- What it does: stores the spin of a finger top, started by hand at about 2,000 rpm. When the top slows, it falls on this part's rim and rolls to rest on a varnished wooden floor.
- Datum: the spindle's shoulder, 17.5 mm above the floor with the top upright.
- Spindle, from the datum up: a round seat 9.9 mm across and 14 mm long, then a stem of 7.5 mm at most. The part slides on over the stem and stays on for good.
- The shoulder is a 14 mm square whose rounded corners reach 9.5 mm from the axis. Turning leaves a small radius where the seat meets it.
- Balls 10 mm high roll underneath and must not be touched while the top is upright.
- The spindle is beech, grain along its axis; rooms vary from dry to damp.
- Yearly need: 20,000.

Spin is stored far from the axis, but a square-edged disc would catch the floor at a smaller lean. I choose a lens 37 mm across with its rim rounded to 2.5 mm, so it can lean further and lands softly.

The joint is glued. At the hub the disc is 14 mm thick, the full length of the seat, which gives the glue a bore well over one diameter long. The bore is a stock 10 mm drill, 0.1 mm over the seat. A 0.5 mm chamfer on its lower edge clears the radius at the seat's root, so the disc sits square. The flats on both faces are 20 mm across, enough to carry the shoulder out to its corners.

It is drilled, turned and parted from beech rod in one chucking, which keeps rim and bore true to each other. The rod's grain runs along the axis like the spindle's, so both swell alike. A hard drop on the rim could split it along that grain.

The model, in CadQuery:

```python
"""Disc. A lens with a rounded rim and a flat on each face, about its middle."""

from math import sqrt
import cadquery as cq

BORE_D = 10  # the disc is glued on a seat above the spindle's shoulder
BORE_CHAMFER = 0.5  # clears the radius at the seat's root, so that the disc sits square on the shoulder
DISC_D = 37
DISC_THICKNESS = 14
DISC_FACE_R = 25
DISC_RIM_R = 2.5
DISC_FACE_OFFSET = sqrt((DISC_FACE_R - DISC_RIM_R) ** 2 - (DISC_D / 2 - DISC_RIM_R) ** 2)

# where each face meets its flat, and where it runs into the rim
FLAT_R = sqrt(DISC_FACE_R**2 - (DISC_THICKNESS / 2 + DISC_FACE_OFFSET) ** 2)
RIM_X = (DISC_D / 2 - DISC_RIM_R) * DISC_FACE_R / (DISC_FACE_R - DISC_RIM_R)
RIM_Z = DISC_FACE_OFFSET * DISC_RIM_R / (DISC_FACE_R - DISC_RIM_R)

disc = (
    cq.Workplane("XZ")
    .moveTo(0, DISC_THICKNESS / 2)
    .lineTo(FLAT_R, DISC_THICKNESS / 2)
    .radiusArc((RIM_X, RIM_Z), DISC_FACE_R)
    .threePointArc((DISC_D / 2, 0), (RIM_X, -RIM_Z))
    .radiusArc((FLAT_R, -DISC_THICKNESS / 2), DISC_FACE_R)
    .lineTo(0, -DISC_THICKNESS / 2)
    .close()
    .revolve(360, (0, 0), (0, 1))
    .faces(">Z")
    .workplane(origin=(0, 0, 0))
    .hole(BORE_D)
)
disc = disc.faces("<Z").edges(cq.selectors.RadiusNthSelector(0)).chamfer(BORE_CHAMFER)

result = disc
```
